The front idler of a tracked undercarriage slides fore and aft on two arms inside the side beam. We need the rails that hold each arm at its height, one above and one below it. Datum: the idler axle's height and the track's middle plane.

- Arm: 45 high, centred on the axle, 166 long, outer face 65.5 from the middle plane.
- Beam wall, to which the rail is welded: inner face 67 from the plane.
- A collar on the axle, 78 across, moves with the arm; its face is 54.5 from the plane.
- Travel: 125 mm in all, and the arm must stay on the rail throughout.
- The arms are pushed in from the front at assembly.
- Load: the thrust acts 15 above the axle, which tips each arm with up to 2.8 kN at either end.
- Mud and grit; 400 a year.

A plain bar does this, sawn from bright S355 flat, 10 × 12, whose drawn faces need no machining. The 10 mm width follows from the neighbours. The rail reaches from the wall to 57 mm from the middle plane, so it overlaps the arm by 8.5 mm and still passes the collar with 2.5 mm to spare.

The length is 295 mm: arm and travel together sweep 166 + 125 = 291 mm. Each rail is set 1 mm off the arm, so grit and weld distortion don't jam it. The front end is sawn to a 45 degree mitre on the sliding side, which leads the arm in when the unit is pushed home. At full forward reach the arm's front 13 mm stand over this mitre and 1 mm past it, and the rest stays on the rail. The bar is the same for the upper and lower place and for either wall, only turned round.

The part in CadQuery (millimetres):

```python
"""Guide, drawn as an upper rail. The arm slides on its underside, and is led in by the mitre at the front (-x).
The origin is the bar's middle, 29.5 above the axle and 62 from the track's middle plane."""

import cadquery as cq

GUIDE_L = 295
GUIDE_W = 10
GUIDE_H = 12

x, z = GUIDE_L / 2, GUIDE_H / 2
guide = (
    cq.Workplane("XZ")
    .polyline([(GUIDE_H - x, -z), (x, -z), (x, z), (-x, z)])
    .close()
    .extrude(GUIDE_W / 2, both=True)
)

result = guide
```
